This part carries one folding arm of a drone between two hub plates; 40 are needed a year. Measured from the fold pin's axis, the lower plate's top is 8 mm below and the upper plate's underside 25 mm above, and M3 screws come through both plates 9.5 mm inboard and 7 mm outboard, 19.25 mm to each side. The arm's knuckle with its brake washers fills 32 mm on a 5 mm pin and folds 90° down, its leads pass above it, and its stop face stands 12 mm outboard, 16 to 28 mm above the pin. A 6 mm lock pivot stands 2 mm inboard on the centre line, and a 3 mm dowel that stops the lock stands 7.1 mm inboard and 13.8 mm to one side; thrust presses the stop with 434 N, and a push on the arm loads pin and lock with 580 N.

The bracket has to join both plates, hold a pin and meet the arm's stop face above it. One block milled from 6061 does all three and keeps the pin's bore in line through both sides.

Two cheeks, 6.5 mm thick, leave the 32 mm gap. At 580 N the pin bears on them with 580 / (2 x 6.5 x 5) = 9 MPa. A 6 mm bridge joins them at the top. Its front face, 19 to 25 mm above the pin, takes the stop's 434 N, and the leads run under it. The same bridge holds the lock's pivot and its dowel, whose hole is 2.97 mm for a press fit.

Each cheek has M3 threads 6 mm deep from both ends, so eight screws make the bracket a spacer between the plates. A 19 x 10.5 mm window in each cheek and two 9 mm holes in the bridge save mass. Anodising is masked at threads and fits.

The model, in OpenSCAD:

```openscad
// Hinge bracket.

$fn = 96;
eps = 0.01;

HUB_GAP = 33;
FOLD_PIN_D = 5;
BRACKET_BACK = -13;
BRACKET_FRONT = 12;
BRACKET_LOW = -8;
BRACKET_W = 45;
BRACKET_GAP = 32;
BRIDGE_T = 6;
BRACKET_SCREWS = [for (x = [-9.5, 7], y = [-19.25, 19.25]) [x, y]];
BRACKET_THREAD = 6;
CHEEK_WINDOW = [19, 10.5, 3.5];  // width, height, corner radius
CHEEK_WINDOW_AT = [-0.5, 11.5];
BRIDGE_HOLE = 9;
BRIDGE_HOLE_AT = [2, 10.5];
BRACKET_TOP = BRACKET_LOW + HUB_GAP;
LOCK_X = -2;
LOCK_ANGLE = 75;
LEVER_W = 14;
LOCK_POST_D = 6;
STOP_PIN_D = 3;
STOP_PIN_HOLE = 2.97;
STOP_PIN_REACH = 12;
PITCH = 0.5;  // M3

function polar(r, degrees, start = [0, 0]) = start + r * [cos(degrees), sin(degrees)];

STOP_PIN_AT = polar(LEVER_W / 2 + STOP_PIN_D / 2, LOCK_ANGLE + 90,
                    polar(STOP_PIN_REACH, LOCK_ANGLE, [LOCK_X, 0]));

module rounded_rectangle(w, h, r) {
    offset(r = r) square([w - 2 * r, h - 2 * r], center = true);
}

// A blind thread with its deeper core hole, down from the origin.
module tapped(d, depth) {
    core_depth = depth + 3 * PITCH;
    translate([0, 0, -depth]) cylinder(d = d, h = depth + eps);
    translate([0, 0, -core_depth]) cylinder(d = d - PITCH, h = core_depth + eps);
}

module bridge_hole(at, d) {
    translate([at[0], at[1], BRACKET_TOP - BRIDGE_T - eps])
        cylinder(d = d, h = BRIDGE_T + 2 * eps);
}

module bracket() {
    difference() {
        translate([(BRACKET_BACK + BRACKET_FRONT) / 2, 0, BRACKET_LOW])
            linear_extrude(HUB_GAP)
                rounded_rectangle(BRACKET_FRONT - BRACKET_BACK, BRACKET_W, 2);

        // gap between the cheeks, below the bridge
        translate([-BRACKET_W, -BRACKET_GAP / 2, BRACKET_LOW - eps])
            cube([2 * BRACKET_W, BRACKET_GAP, HUB_GAP - BRIDGE_T + eps]);

        // screws from the top and from below
        for (at = BRACKET_SCREWS) {
            translate([at[0], at[1], BRACKET_TOP]) tapped(3, BRACKET_THREAD);
            translate([at[0], at[1], BRACKET_LOW]) rotate([180, 0, 0]) tapped(3, BRACKET_THREAD);
        }

        // lock post, stop pin and the holes beside them
        bridge_hole([LOCK_X, 0], LOCK_POST_D);
        bridge_hole(STOP_PIN_AT, STOP_PIN_HOLE);
        for (s = [-1, 1])
            bridge_hole([BRIDGE_HOLE_AT[0], s * BRIDGE_HOLE_AT[1]], BRIDGE_HOLE);

        // cheek windows and fold pin
        rotate([90, 0, 0]) {
            linear_extrude(2 * BRACKET_W, center = true)
                translate(CHEEK_WINDOW_AT)
                    rounded_rectangle(CHEEK_WINDOW[0], CHEEK_WINDOW[1], CHEEK_WINDOW[2]);
            cylinder(d = FOLD_PIN_D, h = 2 * BRACKET_W, center = true);
        }
    }
}

bracket();
```
